A heavy stop lever has to swing on a casting, and this piece is its axle. The casting offers a round socket, 50 mm across and 5 mm deep, with an M16 thread in its floor. Take that floor as zero.

The lever lies between 9 and 47 mm. Its dry bush has a 40 mm bore, is 30 mm long and is centred at 28 mm. An M16 screw with a 6 mm thick washer, 68 mm across, closes the outer end and must not pinch the lever. Normal swing is 20° each way, a few times a day at most. In a crash the lever presses sideways on the axle with 35 kN. Volume is 1,500 a year; the place is dry but can't be greased.

The sideways force must reach the casting without loading the screw in shear. The foot is therefore a collar of 49.9 mm that sits in the socket. It is 8.5 mm high, half a millimetre short of the lever, and keeps it off the casting.

Above it the journal is 39.92 mm, which leaves 0.08 mm of play in the bush, and it ends at 48 mm. The washer clamps on that end, and the lever stays free beneath it.

At the collar the bending moment is 35 kN × 19.5 mm = 680 N m. The journal, less its 17.5 mm screw hole, has a section modulus of 6,000 mm³, so the stress is about 114 MPa. Tempered 42CrMo4 takes that easily and gives the dry bush a hard, smooth partner. All its surfaces are round about one axis, so it is turned and drilled from bar, then oiled.

The model, in build123d:

```python
"""Stop pivot."""

import math
from functools import cache
from typing import NamedTuple
from build123d import *

PZ = (0, 0, 1)
CLEAR = {3: 3.4, 4: 4.5, 5: 5.5, 6: 6.6, 8: 9, 10: 11, 12: 13.5, 16: 17.5, 20: 22, 24: 25}
DRILL_POINT = 0.3  # length of a 118 degree point, in diameters


class Round(NamedTuple):
    """A turned shape along z."""
    outside: list  # (diameter, z)
    inside: list = ()
    grooves: list = ()  # (diameter, from, to)
    splines: list = ()  # (size, from, to): involute, module 1
    holes: list = ()
    standard: bool = False  # its splines are to DIN 5480


def polar(r, angle):
    return r * math.cos(math.radians(angle)), r * math.sin(math.radians(angle))


def steps(z, *lengths):
    """Outline points of cylinders in a row from z on, each given as (diameter, end). A slight step is a lead-in taper."""
    starts = [z, *(end + LEAD_IN * (0 < abs(d - following) < 0.5) for (d, end), (following, _) in zip(lengths, lengths[1:]))]
    return [point for start, (d, end) in zip(starts, lengths) for point in ((d, start), (d, end))]


LEAD_IN = 1
EDGE = 0.5
PLAY = 0.04
LEVER_LIFT = 9
LEVER_BUSH = (40, 44, 30)
LEVER_SOCKET = (50, 6)
STOP_PIVOT_L = 48
STOP_PIVOT = Round(steps(0, (LEVER_SOCKET[0] - 0.1, LEVER_LIFT - 0.5), (LEVER_BUSH[0] - 2 * PLAY, STOP_PIVOT_L)), steps(0, (CLEAR[16], STOP_PIVOT_L)))
SPLINE_PLAY = 0.03
SPLINE_ANGLE, DIN_5480_TEETH = 25, {25: 24, 40: 38, 55: 54}


def outline(points, plane=Plane.XY, radius=0):
    """A sketch of straight sides, with its corners rounded."""
    clockwise = sum(a[0] * b[1] - a[1] * b[0] for a, b in zip(points, [*points[1:], points[0]])) < 0
    with BuildSketch(plane) as sketch:
        Polygon(*(points[::-1] if clockwise else points), align=None)
        if radius:
            fillet(sketch.vertices(), radius)
    return sketch.sketch


def spin(points, on=Plane.XY, mode=Mode.ADD):
    """Revolves points (radius, z) about the z of a face."""
    revolve(outline(points, Plane(on.origin, on.x_dir, -on.y_dir)), Axis(on.origin, on.z_dir), mode=mode)


def disc(d, z0, z1, on=Plane.XY, bore=0, mode=Mode.ADD):
    spin([(bore / 2, z0), (d / 2, z0), (d / 2, z1), (bore / 2, z1)], on, mode)


def cut_disc(d, z0, z1, on=Plane.XY, bore=0):
    disc(d, z0, z1, on, bore, Mode.SUBTRACT)


@cache
def hole_cutter(d, depth, drill_d, drill_depth, through, sink):
    points = [(0, sink[1]), (sink[0] / 2, sink[1]), (sink[0] / 2, 0), (d / 2, 0)] if sink else [(0, 0.2), (d / 2, 0.2)]
    if through:
        points += [(d / 2, depth + 0.2), (0, depth + 0.2)]
    else:
        points += [(d / 2, depth), *([(drill_d / 2, depth), (drill_d / 2, drill_depth)] if drill_d < d else []), (0, drill_depth + DRILL_POINT * drill_d)]
    mouth = 4 if sink else 2
    with BuildPart() as cutter:
        spin(points[:mouth] + [(r, -z) for r, z in points[mouth:]])
    return cutter.part


def drill(*sets):
    cutters = [place * hole_cutter(h.d, h.depth, h.drill_d(), h.drill_depth(), h.through, h.sink) for h in sets for place in h.places()]
    if cutters:
        add(cutters, mode=Mode.SUBTRACT)


def profile(shape):
    """The closed half section (radius, z) of a turned shape, with its square outer corners broken."""
    out = [(d / 2, z) for d, z in shape.outside]
    bore = [(d / 2, z) for d, z in shape.inside] or [(0, out[0][1])]
    if bore[-1][1] < out[-1][1]:
        bore += [(0, bore[-1][1]), (0, out[-1][1])]
    loop, points = list(dict.fromkeys(out + bore[::-1])), []
    for a, b, c in zip([loop[-1], *loop], loop, [*loop[1:], loop[0]]):
        u, v = Vector(b) - Vector(a), Vector(c) - Vector(b)
        size = min(EDGE, u.length / 2, v.length / 2)
        if b[0] and u.normalized().cross(v.normalized()).Z > 0.999 and size > 0.3:
            points += [(p.X, p.Y) for p in (Vector(b) - u.normalized() * size, Vector(b) + v.normalized() * size)]
        else:
            points.append(b)
    return points


def involute(angle):
    return math.tan(angle) - angle


def flanks(module, teeth, pressure, thinning, root, tip, count=3):
    """For each tooth, points up its one flank and down the other. The first tooth lies on x."""
    r, pressure = module * teeth / 2, math.radians(pressure)
    half = lambda q: (math.pi * module / 2 - thinning) / (2 * r) + involute(pressure) - involute(math.acos(min(1, r * math.cos(pressure) / q)))
    start = max(root, r * math.cos(pressure) - 0.1)
    radii = [root] * (start > root) + [start + (tip - start) * k / (count - 1) for k in range(count)]
    return [[polar(q, 360 * k / teeth + side * math.degrees(half(q))) for q in radii[::-side]] for k in range(teeth) for side in (-1, 1)]


def all_round(pitch, count):
    """The face inside a line that is repeated about z."""
    with BuildSketch() as sketch:
        make_face([edge for k in range(count) for edge in (Rot(0, 0, 360 * k / count) * pitch).edges()])
    return sketch.sketch


@cache
def toothed(*tooth_data):
    rise, fall, following = flanks(*tooth_data)[:3]
    with BuildLine() as tooth:
        ThreePointArc(*rise[-3:])
        Line(rise[-1], fall[0])
        ThreePointArc(*fall[:3])
        Polyline(*fall[2:], *following[:-2])
    return all_round(tooth.line, tooth_data[1])


def cut_teeth(tooth_data, z0, z1):
    wheel = toothed(*tooth_data)
    with BuildSketch(Plane.XY.offset(z0)) as gaps:
        Circle(tooth_data[-1] + 1)
        add(wheel, mode=Mode.SUBTRACT)
    extrude(gaps.sketch, z1 - z0, dir=PZ, mode=Mode.SUBTRACT)


def hobbed(module, teeth, pressure, thinning):
    """Module, teeth, pressure angle, thinning, root radius and tip radius."""
    r = module * teeth / 2
    return module, teeth, pressure, thinning, r - 1.25 * module, r + 1.03 * module


def din_5480(size, play, root, tip):
    teeth = DIN_5480_TEETH[size]
    shift = (size - teeth - 1.1) / 2
    return 1, teeth, 30, play - 2 * shift * math.tan(math.radians(30)), root, tip


def turn(shape):
    spin(profile(shape))
    for d, z0, z1 in shape.grooves:
        cut_disc(d + 12, z0, z1, bore=d)
    for size, z0, z1 in shape.splines:
        cut_teeth(din_5480(size, SPLINE_PLAY, size / 2 - 1.1, size / 2) if shape.standard else hobbed(1, size - 2, SPLINE_ANGLE, SPLINE_PLAY), z0, z1)
    drill(*shape.holes)


shape = STOP_PIVOT

with BuildPart() as piece:
    turn(shape)

result = piece.part
```
